Under a rocking tray we need a pan for spills; a full dose is 100 mL, and it should hold at least three. It's wiped out in place.

Datum: deck top, below the middle of the tray's pivot axis; x right, y rear. The tray covers x ±230, y -74.5 to 64.5 mm. Two cross walls, outer faces at x ±234.3, get welded in and carry the pivots; they let liquid over at 7 mm height. An end wall closes the right.

A rinsing well stands at x 248 to 272, y -39 to 68, on pegs at (260, 39) and (260, -11). Deck holes are at (-194, -21), (206, -21), (206, 68), (-222, 32) and (-222, 68).

The platform dips to 4.4 mm above the deck. Rocked 9° forward, the tray's front edge swings out to y -77.3 and the platform's front lip to y -79.7. Its link runs outside x -235.5; the travelling head passes at y 80.5. Buffers, ethanol. 500 a year.

Low, long and welded to its cross walls, the pan is a channel folded from one sheet. Both bends run lengthwise, so only the ends need closing by welding. Aluminium 5052 welds well, and anodising after welding protects it from salty buffer.

The sheet is 2 mm, which leaves 2.4 mm under the dipping platform.

It is 162 mm wide outside, 158 mm inside, and stays 2.5 mm clear of the head. The front side stands at y -84 outside, 6 mm further from the pivot axis than the rear one. With both at 78 mm, the pan would catch drips from the tray's whole depth only while the tray is level: rocked forward, the tray's edge stands 1.3 mm and the platform's lip 3.7 mm beyond an inside face at y -76. At y -82 the inside face lies 2.3 mm beyond the lip. The cross walls and the end wall must reach 6 mm further forward to meet it, to y -82, with the pivots left where they are; that is asked of their designer. Between the cross walls it holds 465 x 158 x 5 mm = 0.37 L, over three and a half doses. The sides are 9 mm high, 2 mm above the overflow.

On the left it ends flush with the cross wall, 1.2 mm short of the link. On the right it runs on to 280 mm, so that the rinsing well stands inside it too.

Seven 3 mm holes take pressed-in studs: five point down through the deck, two up into the well. A press fit alone is not sure to hold liquid, and anodising adds no coat that would close the gap. So they are pressed in after anodising and sealed round each head with epoxy, wiped flush: five heads in the pan's floor, and the well's two on its underside, where the epoxy keeps neither the well nor the pan from sitting flat.

The model, in build123d:

```python
"""Drip pan. A channel under the tray and the parked head; the towers and the end are TIG-welded into it, liquid-tight, in a jig."""

from build123d import *

ALU = 2
SHAFT_L = 24
TRAY_X = -6
PIVOT_Y = 211
TABLE_X = 230
WASHER_T = 0.8  # a steel washer seats each shoulder screw on aluminium
PAN_X = TABLE_X + WASHER_T + 3.5
PAN_END = 280
PAN_Y = 78
PAN_FRONT = 84  # rocked forward, the platform's lip swings out to 79.7
PAN_H = 9
LEVER = 50
ROCK_Y = PIVOT_Y + LEVER
ROCK_X = TRAY_X - TABLE_X - 4 + SHAFT_L
BRACKET_STUDS = [(ROCK_X - 12, ROCK_Y + dy) for dy in (-18, 18)]
PAN_STUDS = [(-200, 190), (200, 190), (200, ROCK_Y + 18)]
RAIL_Y = 331
PARK = 254
NEEDLE_Y = PIVOT_Y + 56 - RAIL_Y
WELL_PEGS = (17, 67)
WELL_STUDS = [(PARK, RAIL_Y + NEEDLE_Y - x) for x in WELL_PEGS]
CUT = Mode.SUBTRACT


def shifted(points, by):
    return [(x + by[0], y + by[1]) for x, y in points]


def holes(plane, d, points, reach=8):
    """Round holes that reach to both sides of the plane."""
    with Locations(plane), Locations(*points):
        Cylinder(d / 2, 2 * reach, mode=CUT)


def outline(*corners):
    """A polygon of (x, y) or (x, y, fillet)."""
    face = Face(Wire.make_polygon([c[:2] for c in corners]))
    for x, y, radius in (c for c in corners if len(c) == 3):
        face = face.fillet_2d(radius, [face.vertices().sort_by_distance((x, y, 0))[0]])
    add(face if face.normal_at().Z > 0 else -face)


def folded(plane, t, path, start, end):
    """Sheet that lies left of the path, with bends of inside radius t (or a corner's third number), from start to end along the plane's normal."""
    ways = [(Vector(b[:2]) - Vector(a[:2])).normalized() for a, b in zip(path, path[1:])]
    right, left = [], []
    for point, before, after in zip(path, ways[:1] + ways, ways + ways[-1:]):
        turn, inner = round(before.cross(after).Z), (*point, t)[2]
        away = Vector(0, 0, 1).cross(before + after) * t / (1 + before.dot(after))
        right.append((*point[:2], *[inner + t * (turn > 0)] * abs(turn)))
        left.append((point[0] + away.X, point[1] + away.Y, *[inner + t * (turn < 0)] * abs(turn)))
    with BuildSketch(plane.offset(start)) as section:
        outline(*right, *left[::-1])
    extrude(section.sketch, end - start)


with BuildPart() as pan:
    folded(Plane.YZ, ALU, [(-PAN_FRONT, PAN_H), (-PAN_FRONT, 0), (PAN_Y, 0), (PAN_Y, PAN_H)], -PAN_X, PAN_END)
    holes(Plane.XY, 3, shifted(PAN_STUDS + BRACKET_STUDS + WELL_STUDS, (-TRAY_X, -PIVOT_Y)))  # studs go in after anodising, sealed with epoxy

result = pan.part
```
